- Rear housing of a drone's camera, hung between a tilt motor on its left and a bearing on its right.
- Datum: tilt axis at the middle of the camera.
- Motor's turning face: 11.9 mm to the left, 13 mm across, with two 1.4 mm holes, 1.8 mm deep, 4.6 mm above and below the axis. Torque 2 N mm at most.
- Bearing: bore 1.5 mm, inner side 17 mm to the right, on a 1.5 x 8 mm pin that ends 10.8 mm from the datum.
- The front piece joins on a plane 12.7 mm ahead; outline 23.2 x 18.2 mm, spigot 20.9 x 15.9 mm.
- Stop: a notch in the right-hand support, at radii 6 to 9, starts 12.3 mm out and is 1.2 mm deep. It spans 70 degrees above and below straight ahead. The camera tilts 30 degrees up and 90 down, with 3 to spare.
- A crossbar 11.7 mm behind the axis spans 6 mm above and below it.
- Two leads leave on the right; their plugs need 2.4 x 8 mm.
- The electronics give off 0.5 W.
- 100,000 a year.

The crossbar decides the back. A square-cornered box reaching 8.5 mm behind the axis and 9 mm above it would sweep a radius of 12.4 mm and hit the bar at 11.7. Bevelling the rear edges brings that down to about 11 mm.

The rest is a moulded ABS cup with 1.1 mm walls, open ahead for the front piece's spigot. On the left, a 12 mm pad meets the motor. Two 1.3 mm dowels enter its holes and carry the torque, so the glue only has to hold the faces together. On the right, a tapered trunnion holds the bearing's pin and ends 0.6 mm short of the bearing.

A 14 degree stop lug stands on the right side, 30 degrees above straight ahead when the camera is level. That offset turns an even notch into 30 degrees up and 90 down.

A window of 2.6 x 8.4 mm beside the trunnion passes the plugs. Its corner radii are only 0.3 mm, which clears a square-cornered plug of 2.4 x 8 mm by 0.08 mm; radii of 1 mm would stand 0.2 mm in its way.

With the camera level, seven slots low in the back let in cool air, and the warm air leaves by the window. When it looks straight down, the slots are the higher and let the warm air out.

CAD program (build123d, mm):

```python
"""Camera shell. The brief's datum lies at x = 0, y = TILT_Y, z = AXIS_Z; ahead is -y, the camera's left is +x, and up is +z."""

import math
from functools import cache
from build123d import *

THIN = 1.1                      # wall
DRAFT = 1.0
TILT_Y = -66.5
AXIS_Z = 23
CAMERA_W, CAMERA_H, FACE_Y, FACE_T, CAMERA_BACK = 23, 18, -82, 2.8, -58
TILT_D = 16.5
TILT_X = (12.3, 19)
GIMBAL_MOTOR_D = 13
GIMBAL_MOTOR_H = 6
GIMBAL_BOLT_R = 4.6
DOWEL_D = 1.4
RANGES = {"pan": (-32.5, 32.5), "roll": (-20, 20), "tilt": (-90, 30)}
STOP_LUG = 14
ALONG_X = Plane.YZ                                                  # sketch in y and z, depth along x
ALONG_Y = Plane((0, 0, 0), x_dir=(-1, 0, 0), z_dir=(0, 1, 0))       # sketch in -x and z, depth along y
CUT = Mode.SUBTRACT


def lean(height, draft=DRAFT):
    """How far a drafted wall leans in over that height."""
    return abs(height) * math.tan(math.radians(draft))


def oblong(w, l, r=0, x=0, y=0):
    return [(x + i * w / 2, y + j * l / 2, r) for i, j in ((1, -1), (1, 1), (-1, 1), (-1, -1))]


def outline(corners, z, inset=0, at=Plane.XY):
    """A closed wire through corners (x, y, radius), anticlockwise, moved in by inset. z is a height, or a function of x and y."""
    place = lambda p: at.from_local_coords((p.X, p.Y, z(p.X, p.Y) if callable(z) else z))
    points, runs = [Vector(c[0], c[1]) for c in corners], []
    for k, corner in enumerate(corners):
        a, b = (points[k] - points[k - 1]).normalized(), (points[(k + 1) % len(points)] - points[k]).normalized()
        turn = math.atan2(a.cross(b).Z, a.dot(b))
        inward = Vector(-a.Y - b.Y, a.X + b.X).normalized()
        p = points[k] + inward * (inset / math.cos(turn / 2))
        if len(corner) > 2 and corner[2]:
            r = max(corner[2] - math.copysign(1, turn) * inset, 0.2)
            t = r * math.tan(abs(turn) / 2)
            runs.append([p - a * t, p + inward * math.copysign(r / math.cos(turn / 2) - r, turn), p + b * t])
        else:
            runs.append([p])
    edges = []
    for run, after in zip(runs, runs[1:] + runs[:1]):
        if len(run) == 3:
            edges.append(Edge.make_three_point_arc(*map(place, run)))
        edges.append(Edge.make_line(place(run[-1]), place(after[0])))
    return Wire(edges)


def stack(*wires):
    return Solid.make_loft(list(wires), ruled=True)


def prism(corners, z0, z1, draft=DRAFT, inset=0, at=Plane.XY):
    """The outline at z0, narrowing toward z1 by the draft."""
    if not draft:
        return Solid.extrude(Face(outline(corners, z0, inset, at)), at.z_dir * (z1 - z0))
    return stack(outline(corners, z0, inset, at), outline(corners, z1, inset + lean(z1 - z0, draft), at))


def peg(d, x, y, z0, z1, draft=0.6, at=Plane.XY, to=None):
    """A boss or a core pin: d across at z0, narrowing toward z1 by the draft, or to that diameter."""
    base = Plane(at.from_local_coords((x, y, z0)), at.x_dir, at.z_dir * math.copysign(1, z1 - z0))
    end = d - 2 * lean(z1 - z0, draft) if to is None else to
    return Solid.make_cylinder(d / 2, abs(z1 - z0), base) if end == d else Solid.make_cone(d / 2, end / 2, abs(z1 - z0), base)


def rod(d, x, y, z0, z1, at=Plane.XY):
    return peg(d, x, y, z0, z1, 0, at)


def turned(profile, angle=360):
    """A profile (r, z) revolved about z."""
    return Solid.revolve(Face(outline(profile, 0, 0, Plane.XZ)), angle, Axis.Z)


def arc(r0, r1, a0, a1, z0, z1):
    """Part of a ring about z."""
    return turned([(r0, z0), (r1, z0), (r1, z1), (r0, z1)], a1 - a0).rotate(Axis.Z, a0)


def camera_plan():
    return oblong(CAMERA_W, CAMERA_H, 3.6, 0, AXIS_Z)


def camera_skin(inset=0):
    section = lambda y, less: outline(camera_plan(), y, inset + less, ALONG_Y)
    return stack(section(FACE_Y + FACE_T - inset, -0.12), section(CAMERA_BACK - 2.6 - inset / 2, 0.1), section(CAMERA_BACK - inset, 2 - inset / 2))


def stop_lug(axis, r0, r1, z0, z1):
    """About z; in the middle of the axis' range it points along x."""
    middle = -sum(RANGES[axis]) / 2
    return arc(r0, r1, middle - STOP_LUG / 2, middle + STOP_LUG / 2, z0, z1)


TILT_STOP = Plane((-TILT_X[0], TILT_Y, AXIS_Z), (0, -1, 0), (-1, 0, 0)).location
TILT_FACE = TILT_X[1] - THIN - GIMBAL_MOTOR_H       # the camera's pad that the tilt motor turns


def camera_vents():
    return [prism(oblong(1, 3, 0, (k - 3) * 2.1, AXIS_Z - CAMERA_H / 2 + 1.2), CAMERA_BACK - 3.6, CAMERA_BACK + 3, -0.6, 0, ALONG_Y) for k in range(7)]


def camera_side_holes():
    """For the bearing's pin, and a window for the leads and their plugs, whose square corners need its small radii."""
    inside = -CAMERA_W / 2 + THIN + 0.15
    return [rod(1.55, TILT_Y, AXIS_Z, -20, inside, ALONG_X), prism(oblong(2.6, 8.4, 0.3, TILT_Y + 4, AXIS_Z), inside, -20, -0.6, 0, ALONG_X)]


@cache
def make_camera_shell():
    side = CAMERA_W / 2 - 0.5
    with BuildPart() as shell:
        add(camera_skin())
        add([rod(GIMBAL_MOTOR_D - 1, TILT_Y, AXIS_Z, side, TILT_FACE, ALONG_X), peg(4.4, TILT_Y, AXIS_Z, -side, -16.4, 2, ALONG_X)])
        add([rod(DOWEL_D - 0.1, TILT_Y, AXIS_Z + k * GIMBAL_BOLT_R, TILT_FACE, TILT_FACE + 1.2, ALONG_X) for k in (1, -1)])
        add(stop_lug("tilt", TILT_D / 2 - 1.1, TILT_D / 2, side - TILT_X[0], 0.9).moved(TILT_STOP))
        add([camera_skin(THIN), *camera_vents(), *camera_side_holes()], mode=CUT)
    return shell.part


result = make_camera_shell()
```
